In a mower's height adjuster a dial turns this cap. The cap turns the lifting drum below, and pushes the cutting unit down again.

Heights from the chassis floor, in mm; angles seen from above. The drum has a flange of radius 55, 3 thick, and a sleeve of radius 37 to 40.8, up to 77. 6 mm pins lie in two opposite gaps in it, each 149° wide, whose floors are 35.3 high in the middle and fall 0.25 per degree anticlockwise.

A fixed ring, 52.6 in inner radius, holds your flange down at height 6.4; its spring should click every 2.5 of lift. The dial's coupling has a hexagon socket, 14.4 across flats, from 80.5 to 86.5, with a 5.5 mm screw head in its middle. A motor lead, 8 wide, stands still 22 behind the axis while you turn ±70°, with about 1 N m. 30,000 a year.

The cap does several jobs, so I mould it in one piece from acetal, which slides on pins and ring and wears little under the click spring.

Two upper ramps hang from the roof into the drum's gaps. They follow the floors below and leave each pin 0.4 mm of play, so the pins are driven both ways. Their ends bear on the sides of the gaps and turn the drum.

A skirt runs down outside to a flange of radius 55 mm, 3 mm thick, which lies on the drum's flange under the ring. The skirt carries 36 flutes, 1.3 mm deep. One flute is 10°, which is 2.5 mm of lift.

On top stands a hexagon 14 mm across flats and 6 mm high, with a hole of 8.6 mm for the screw head. Behind it a curved slot, 10 mm wide, spans 172°: 140° for the turning, and 16° to spare at each end for the lead.

The model, in build123d:

```python
"""Drum cap."""

import math
from build123d import *

CUT = Mode.SUBTRACT
WALL = 3.0
DRAFT = 1.0
FINE = 0.6  # draft of ribs, bosses and bores
CORNER = 1.6
TUB_WALL = 3.5
FRONT_FLOOR = 77.5
FLOOR_Z = FRONT_FLOOR + TUB_WALL
CUT_LOW = 20
CUT_HIGH = 55
RISE = 0.25
DIAL_HALF = (CUT_HIGH - CUT_LOW) / RISE / 2
CUP_Z = 19
CUP_PIN_Z = 63
CUP_PIN = 6
DRUM_R = (37, 40.8)
DRUM_HIGH = 77
DRUM_FLANGE = 55
CAP_R, FLUTES, FLUTE_D, FLUTE_DEEP, CAP_HEX, CAP_SLOT = 51.8, 36, 6, 1.3, 14, (17, 27)


def polar(radius, angle, centre=(0, 0)):
    return (centre[0] + radius * math.cos(math.radians(angle)), centre[1] + radius * math.sin(math.radians(angle)))


def tan(angle):
    return math.tan(math.radians(angle))


def loop(corners, z=0):
    """A closed wire through corners (x, y, radius)."""
    spots, edges, ends = [Vector(c[0], c[1], z) for c in corners], [], []
    for k, (spot, corner) in enumerate(zip(spots, corners)):
        back, ahead = (spots[k - 1] - spot).normalized(), (spots[(k + 1) % len(spots)] - spot).normalized()
        radius, half = corner[2] if len(corner) > 2 else 0, math.radians(back.get_angle(ahead)) / 2
        reach = radius / math.tan(half)
        ends.append((spot + back * reach, radius and spot + (back + ahead).normalized() * (radius / math.sin(half) - radius), spot + ahead * reach))
    for k, (start, middle, end) in enumerate(ends):
        edges += [Edge.make_three_point_arc(start, middle, end)] if middle else []
        edges.append(Edge.make_line(end, ends[(k + 1) % len(ends)][0]))
    return Wire(edges)


def drawn(face, z0, z1, draft, on):
    """A face that lies flat, drawn from z0 to z1 and narrowing by its draft."""
    solid = Solid.extrude_taper(face, (0, 0, abs(z1 - z0)), draft) if draft else Solid.extrude(face, (0, 0, abs(z1 - z0)))
    return on.location * Location((0, 0, z0), (180 * (z1 < z0), 0, 0)) * solid


def prism(corners, z0, z1, draft=0.0, on=Plane.XY):
    """An outline at z0 drawn to z1."""
    corners = [(x, -y if z1 < z0 else y, *rest) for x, y, *rest in corners]
    area = sum(a[0] * b[1] - a[1] * b[0] for a, b in zip(corners, corners[1:] + corners[:1]))
    return drawn(Face(loop(corners if area > 0 else corners[::-1])), z0, z1, draft, on)


def post(x, y, z0, z1, d, draft=FINE, on=Plane.XY):
    """A boss or a core pin, d across at z0, narrowing to z1."""
    base, high = Plane((x, y, z0), x_dir=(1, 0, 0), z_dir=(0, 0, z1 - z0)), abs(z1 - z0)
    return on.location * (Solid.make_cone(d / 2, d / 2 - high * tan(draft), high, base) if draft else Solid.make_cylinder(d / 2, high, base))


def turned(profile):
    """A solid of revolution about z from corners (r, z, radius)."""
    return Solid.revolve(Face(Plane.XZ.location * loop(profile)), 360, Axis.Z)


def hexagon(flats, turn=0):
    return [polar(flats / math.sqrt(3), turn + 60 * k) for k in range(6)]


def sector(r0, r1, half, middle=0):
    """Part of a ring, as a face."""
    spots = lambda r: [polar(r, middle + a) for a in (-half, 0, half)]
    inner, outer = spots(r0), spots(r1)
    return Face(Wire([Edge.make_three_point_arc(*outer), Edge.make_line(outer[2], inner[2]), Edge.make_three_point_arc(*inner[::-1]), Edge.make_line(inner[0], outer[0])]))


def ramp(half, lift, top, lean):
    """What lies over one of the drum's two helical ramps; its ends lean out by lean."""
    middle = (CUT_LOW + CUT_HIGH) / 2 + CUP_Z + CUP_PIN_Z - FLOOR_Z + lift
    sections = []
    for k in range(-6, 7):
        angle = half * k / 6
        along, out = Vector(polar(1, 180 + angle)) * (lean * k / 6), Vector(polar(1, 90 + angle))
        low = [out * r + Vector(0, 0, middle - RISE * angle) for r in (DRUM_R[0] - 2, DRUM_R[1] + 2)]
        sections.append(Wire.make_polygon([*low, *(Vector(p.X, p.Y, top) + along for p in low[::-1])]))
    return Solid.make_loft(sections)


def pin_room():
    """How far the cup's pin reaches round the drum, in degrees, and how far a ramp lies from its middle."""
    r = DRUM_R[0] + 0.2
    return math.degrees(math.asin(CUP_PIN / 2 / r)), CUP_PIN / 2 * math.hypot(1, math.degrees(RISE) / r)


(inner, outer), top, (reach, drop) = DRUM_R, DRUM_HIGH + WALL, pin_room()
lean = (DRUM_HIGH - WALL) * tan(FINE)
wall = [(inner + lean, WALL), (outer - lean, WALL), (outer, DRUM_HIGH, CORNER), (outer + 2.5, DRUM_HIGH), (outer + 2.5, top - 1), (inner - 2.5, top - 1), (inner - 2.5, DRUM_HIGH), (inner, DRUM_HIGH, CORNER)]
upper = ramp(DIAL_HALF + reach - 0.3, drop + 0.4, DRUM_HIGH + 2, 1.2) & turned(wall)
flute = Solid.make_cylinder(FLUTE_D / 2, top, Plane((CAP_R + FLUTE_D / 2 - FLUTE_DEEP, 0, 2 * WALL + 0.5), z_dir=(-1.2 * tan(FINE), 0, 1)))
with BuildPart() as cap:
    add(turned([(0, top), (CAP_R - lean - 1, top), (CAP_R - lean, top - 1), (CAP_R, 2 * WALL), (DRUM_FLANGE, 2 * WALL), (DRUM_FLANGE, WALL), (CAP_R - 3.4, WALL), (CAP_R - 3.4 - lean, DRUM_HIGH, CORNER), (0, DRUM_HIGH)]))
    add([upper, upper.rotate(Axis.Z, 180), prism(hexagon(CAP_HEX), top, top + 6, DRAFT)])
    add([flute.rotate(Axis.Z, 360 * k / FLUTES) for k in range(FLUTES)], mode=CUT)
    add([Location((0, 0, DRUM_HIGH - 1)) * Solid.extrude(sector(*CAP_SLOT, DIAL_HALF + 16, 180), (0, 0, 5)), post(0, 0, DRUM_HIGH, top + 6, 8.6)], mode=CUT)

result = cap.part
```
